This shaft pulls plastic filament into a 3D printer's nozzle. It turns at up to 500°/s, in both directions, and gets 0.36 N·m at most from a plastic wheel.

Positions along the shaft, in mm from the printhead's datum plane:
- ball bearings, 3 x 7 x 3, at 29 to 32 and 51.5 to 54.5; inner rings 4.3 outside
- driving wheel: bore 3.9, hub from 32.3 to 39, pressed on from the rear, must not slip
- filament, 1.75 thick: crosses at 45
- pinch roller: parallel axis, 8.5 away when empty; 17 teeth of module 0.5 at 39 to 42, then a gripping barrel of 7.2 at 42 to 48. This shaft drives it 1:1. A spring presses it on with about 75 N.
- indicator disc: bore 2.9, at 55.8 to 58.3, pressed on from the front

Filament may contain abrasive fibres. Warm, dry air. 300,000 a year.

Abrasive filament would soon wear soft teeth, so the shaft is case-hardening steel. It is turned, knurled and hobbed, then hardened and ground. Gear and grip in one piece can't slip on each other.

The gear has 17 teeth of module 0.5, like the roller's, for 1:1 at 8.5 mm. Beside it a knurled barrel of 7.2 mm, 6 mm wide, is centred on the filament. The two barrels leave 8.5 − 7.2 = 1.3 mm. Filament of 1.75 mm thus lifts the roller by 0.45 mm and takes the spring's force, while the teeth still overlap by 0.55 mm.

The wheel's seat is 4 mm, knurled so that it bites into the plastic bore. At 360 N·mm it sees 16 x 360 / (π x 4³) = 29 MPa of shear. Its hub stops against the gear.

Both ends are 3 mm journals. The 4 mm shoulders behind them touch only the bearings' inner rings. The front journal runs on to 58.3 to carry the indicator.

The part in CadQuery (millimetres):

```python
"""Feed shaft. The knurls on the barrel and on the wheel's seat are not drawn: both are plain cylinders of the knurls' outer diameter."""

import math
import cadquery as cq

MODULE = 0.5
FEED_TEETH = 17
FEED_D = 7.2
FEED_TEETH_X = (39, 42)
FEED_END = 48
BEARINGS_X = (29, 51.5)


def gear(teeth, start, end, backlash=0.06):
    """A 20 degree involute gear from height start to end; a tooth lies on +x."""
    pitch_r, angle = MODULE * teeth / 2, math.radians(20)
    base, root, tip = pitch_r * math.cos(angle), pitch_r - 1.25 * MODULE, pitch_r + MODULE

    def flank(r, tooth, side):
        roll = math.acos(min(base / r, 1))
        half = (math.pi * MODULE - 2 * backlash) / (4 * pitch_r) + math.tan(angle) - angle - math.tan(roll) + roll
        turn = 2 * math.pi * tooth / teeth + side * half
        return r * math.cos(turn), r * math.sin(turn)

    middle = (base + tip) / 2
    outline = cq.Workplane("XY", origin=(0, 0, start)).moveTo(*flank(root, 0, -1))
    for k in range(teeth):
        if k:
            outline = outline.lineTo(*flank(root, k, -1))
        outline = (
            outline.lineTo(*flank(base, k, -1))
            .threePointArc(flank(middle, k, -1), flank(tip, k, -1))
            .lineTo(*flank(tip, k, 1))
            .threePointArc(flank(middle, k, 1), flank(base, k, 1))
            .lineTo(*flank(root, k, 1))
        )
    return outline.close().extrude(end - start)


JOURNAL_D = 3
WHEEL_SEAT_D = 4
INDICATOR_X = (55.8, 58.3)
FEED_SHAFT_STEPS = [
    (JOURNAL_D, BEARINGS_X[0], BEARINGS_X[0] + 3),
    (WHEEL_SEAT_D, BEARINGS_X[0] + 3, FEED_TEETH_X[0]),
    (FEED_D, FEED_TEETH_X[1], FEED_END),
    (WHEEL_SEAT_D, FEED_END, BEARINGS_X[1]),
    (JOURNAL_D, BEARINGS_X[1], INDICATOR_X[1]),
]

shaft = gear(FEED_TEETH, *FEED_TEETH_X)
for d, start, end in FEED_SHAFT_STEPS:
    shaft = shaft.union(cq.Workplane("XY", origin=(0, 0, start)).circle(d / 2).extrude(end - start))

result = shaft.faces("<Z or >Z").edges().chamfer(0.3)
```
